This wall closes one long side of a drone's body and carries the motor switch. Datum: the body's centre, halfway between its two plates, with x along the body.

- Plates: inner faces at z = ±20 mm.
- Outer face: y = -89 mm. Neighbouring shells begin at x = ±94.15 mm.
- Two round spacers, 6 mm across, join the plates at x = ±24, y = -82 mm. The wall is lowered over them before the upper plate goes on.
- The upper plate, 2 mm thick, has 3.4 mm holes at x = ±72, y = -82 mm, to be used for holding the wall.
- Push button: axis at x = 77, z = 2 mm; 16 mm barrel, head 18 mm across, cap 2.3 mm above its seat, nut 18 mm across flats. Knocks must not press it.
- Outdoor use, up to 35 °C.
- 20 a year.

At twenty a year a straight wall suits filament printing. PETG takes outdoor warmth. The wall is 2 mm thick, 187.7 mm long and 39.7 mm high, which leaves 0.3 mm of play in height and at the seams.

Two full-height eyes with 6.6 mm bores slip over the spacers and locate the wall. Two 8 mm bosses at the top edge take M3 heat-set inserts in holes 5.5 mm deep, for screws through the upper plate. Printed on its top edge, the wall has these bosses on the bed, where they need no support.

The button sits in a conical cup, 26 mm wide at the mouth and 20 mm at the floor, sunk by 6 mm. Its cap then lies 3.7 mm behind the wall's face, so a flat knock can't reach it but a fingertip can. The cup's floor is 2 mm thick, with a 16.6 mm hole for the barrel. A shallow panel, 0.5 mm deep, marks the lower part of the face.

CAD program (build123d, mm):

```python
"""Near wall."""

from build123d import *

UP = (Align.CENTER, Align.CENTER, Align.MIN)
SIDES = (-1, 1)
INSERT_D = 4
INSERT_HOLE_L = 5.5
GAP = 0.3  # play of printed pieces
BODY_GAP = 40  # between the plates
WAIST_Y = 89
SEAM_X = 94
WALL, WALL_H = 2, BODY_GAP - GAP
EYE_BORE = 6.6
EYE_D = 9.8
WALL_SCREW_Y, WALL_SPACER_X, WALL_BOSS_X, BOSS_D, BOSS_H = 82, 24, 72, 8, 6.5
BUTTON_X, BUTTON_Z, BUTTON_D, BUTTON_SINK, BUTTON_CUP = 77, 2, 16, 6, (26, 20)
PANEL_W, PANEL_H, PANEL_SLANT, PANEL_SINK = 130, 19, 45, 0.5  # sunk panel in the lower part of the outer face
TO_FAR = Rot(-90, 0, 0)


def side_wall():
    """The straight wall on the near side, with its eyes and the bosses for the screws through the upper plate."""
    reach = WAIST_Y - WALL_SCREW_Y
    with BuildPart() as wall:
        with BuildSketch(Plane.XY.offset(BODY_GAP / 2)):
            with Locations((0, WALL / 2 - WAIST_Y)):
                Rectangle(2 * SEAM_X - GAP, WALL)
            with Locations(*[(s * WALL_SPACER_X, -WALL_SCREW_Y) for s in SIDES]):
                Circle(EYE_D / 2)
                Rectangle(5, reach - 1, align=(Align.CENTER, Align.MAX))
                Circle(EYE_BORE / 2, mode=Mode.SUBTRACT)
        extrude(amount=-WALL_H)
        with BuildSketch(Plane.XY.offset(BODY_GAP / 2)):
            with Locations(*[(s * WALL_BOSS_X, -WALL_SCREW_Y) for s in SIDES]):
                Circle(BOSS_D / 2)
                Rectangle(BOSS_D, reach - 1, align=(Align.CENTER, Align.MAX))
        extrude(amount=-BOSS_H)
    return wall.part


mouth, floor = BUTTON_CUP
with BuildPart() as wall:
    add(side_wall())
    with Locations(Pos(BUTTON_X, -WAIST_Y, BUTTON_Z) * TO_FAR):  # cup that guards the button
        Cone(mouth / 2 + WALL, floor / 2 + 1.5, BUTTON_SINK + WALL, align=UP)
        Cone(mouth / 2, floor / 2, BUTTON_SINK, align=UP, mode=Mode.SUBTRACT)
        Cylinder(BUTTON_D / 2 + GAP, BUTTON_SINK + WALL, align=UP, mode=Mode.SUBTRACT)
    with BuildSketch(Plane.XZ.offset(WAIST_Y)) as panel:
        with Locations((0, -BODY_GAP / 2)):
            Trapezoid(PANEL_W, PANEL_H, PANEL_SLANT, align=(Align.CENTER, Align.MIN))
        fillet(panel.vertices().group_by(Axis.Y)[-1], 12)
    extrude(amount=-PANEL_SINK, mode=Mode.SUBTRACT)
    with Locations(*[(s * WALL_BOSS_X, -WALL_SCREW_Y, BODY_GAP / 2) for s in SIDES]):
        Hole(INSERT_D / 2, INSERT_HOLE_L)

result = wall.part
```
